Where the right wing of a foam glider drone plugs into the fuselage, a part is needed that carries the wing's joiner tube and holds the wing on; the owner takes the wing off after every outing. From the centre plane outward, the floor of the foam recess is at 24.5 mm and the wing's root at 30 mm; measured aft from the leading edge and up from the wing's flat underside, the 10 mm tube is at 62 and 8.7 mm, and an M3 screw goes up into the wing 135 mm aft and 48 mm out. The recess has the wing's outline, 205 mm long and 18.5 mm high, with 0.3 mm of play all round, and in line with the screw a notch 37 mm wide and 3.6 mm deep below the wing's underside runs from its floor out through the foam; a 4 g pull-up lifts the tube with 28 N, I allow 10 N up or down at the screw, and the yearly need is 20,000.

Foam can't take a tube and a screw directly, so a plate spreads both loads. It is injection moulded in ABS, 2 mm thick and 140 mm long. About 2,000 mm² of glued face carries 28 N at 0.014 MPa. A boss fills the 3.5 mm to the wing's root and lengthens the tube's bearing to 5.5 mm: 28 / (10 × 5.5) = 0.5 MPa. Its bore is 10.2 to 10.4 mm, a sliding fit with draft.

A tab reaches out under the wing to the screw's 3.4 mm hole. At the plate it is 34 mm wide and 3.3 mm thick, so 10 N at 21.5 mm gives 215 / 62 mm³ = 3.5 MPa. Three small ribs brace that corner. The tab narrows to 18 mm, and its last 7 mm narrows to 14 mm and slopes down so that a drooping wing rides up onto it.

The part in CadQuery (millimetres):

```python
"""Right root plate."""

import cadquery as cq

M3_CLEAR = 3.4
WING_ROOT = 30
CHORD = 205
THICKNESS, TRAILING_EDGE, NOSE_RISE = 0.09, 3, 0.016
AEROFOIL = [(0.8, 0.38), (0.6, 0.72), (0.42, 0.94), (0.28, 1), (0.16, 0.91), (0.07, 0.66), (0.018, 0.34)]
FLAT_FROM = 0.1
SPAR_X = 62
SPAR_Z = 8.7
JOINER_D = 10
RECESS_FLOOR, PLATE, PLATE_SPAN, JOINER_BOSS = 24.5, 2, (20, 160), 14
WING_SCREW, TAB, TAB_ROOT, TAB_TIP = (135, 48), 3, 36, 18
TAB_RAMP = (7, 1.8)


def span(x0, x1, y0, y1):
    return [(x0, y0), (x1, y0), (x1, y1), (x0, y1)]


def mean_line(x):
    """Height over the wing's underside of the line from its trailing edge to its nose."""
    return TRAILING_EDGE / 2 + NOSE_RISE * (CHORD - x)


def aerofoil():
    """The points of the wing's section."""
    height, thick = mean_line(0), THICKNESS * CHORD
    base = lambda u: height * (1 - u / 0.28) ** 2 if u < 0.28 else TRAILING_EDGE * (u - 0.28) / 0.72
    back = [(u, base(u) + (thick - base(u)) * v) for u, v in AEROFOIL]
    shape = [(1, TRAILING_EDGE), *back, (0, height), (0.012, 0.42 * height), (0.045, 0.09 * height), (FLAT_FROM, 0), (1, 0)]
    return [(u * CHORD, z) for u, z in shape]


def loft(sections):
    """A straight-sided loft through (y, corners in x and z) sections."""
    wires = [cq.Wire.makePolygon([cq.Vector(u, s, v) for u, v in corners], close=True) for s, corners in sections]
    return cq.Workplane(obj=cq.Solid.makeLoft(wires, True))


def make_right_root_plate():
    """Lines the wing socket, carries the joiner, and holds the wing by its tab."""
    x, y = WING_SCREW
    face, end = RECESS_FLOOR + PLATE, y + 8
    floor = cq.Workplane("XZ", origin=(0, RECESS_FLOOR, 0))

    points = aerofoil()
    ways = [(points[1][0] - points[0][0], points[1][1] - points[0][1]), (0.07 * CHORD, 0)]
    outline = (
        floor.center(sum(PLATE_SPAN) / 2, 8)
        .rect(PLATE_SPAN[1] - PLATE_SPAN[0], 26)
        .extrude(-PLATE)
        .edges("|Y")
        .fillet(11)
    )
    tab_root = (
        cq.Workplane("XZ", origin=(x, RECESS_FLOOR, 2 - TAB / 2 - 0.2))
        .rect(TAB_ROOT, 4 + TAB + 0.4)
        .extrude(-PLATE)
    )
    plate = (
        cq.Workplane("XZ", origin=(0, RECESS_FLOOR, 0))
        .spline(points[:-1], tangents=ways, parameters=list(range(len(points) - 1)), scale=False)
        .lineTo(*points[-1])
        .close()
        .extrude(-PLATE)
        .intersect(outline)
        .union(tab_root)
    )

    # Tab, with draft on all four sides and a ramp on its tip
    plate = plate.union(loft([
        (s, span(x - half, x + half, -TAB - 0.1 - lean, top))
        for s, half, lean, top in (
            (face, TAB_ROOT / 2 - 1, 0.24, -0.02),
            (end, TAB_TIP / 2, -0.6, -0.3),
            (end + TAB_RAMP[0], TAB_TIP / 2 - 2, -0.7, -TAB_RAMP[1]),
        )
    ]))
    for dx in (-5, 0, 5):
        plate = plate.union(loft([
            (s, span(x + dx - half, x + dx + half, -1, top))
            for s, half, top in ((face, 0.6, 4), (WING_ROOT - 0.3, 0.5, 0))
        ]))

    along = cq.Vector(0, 1, 0)
    boss = cq.Solid.makeCone(
        JOINER_BOSS / 2 + 0.1, JOINER_BOSS / 2 - 0.1, WING_ROOT - face, cq.Vector(SPAR_X, face, SPAR_Z), along
    )
    bore = cq.Solid.makeCone(
        JOINER_D / 2 + 0.1, JOINER_D / 2 + 0.2, 7, cq.Vector(SPAR_X, RECESS_FLOOR, SPAR_Z), along
    )
    screw = cq.Workplane("XY", origin=(x, y, 0)).circle(M3_CLEAR / 2).extrude(10, both=True)
    return plate.union(cq.Workplane(obj=boss)).cut(cq.Workplane(obj=bore)).cut(screw)


result = make_right_root_plate()
```
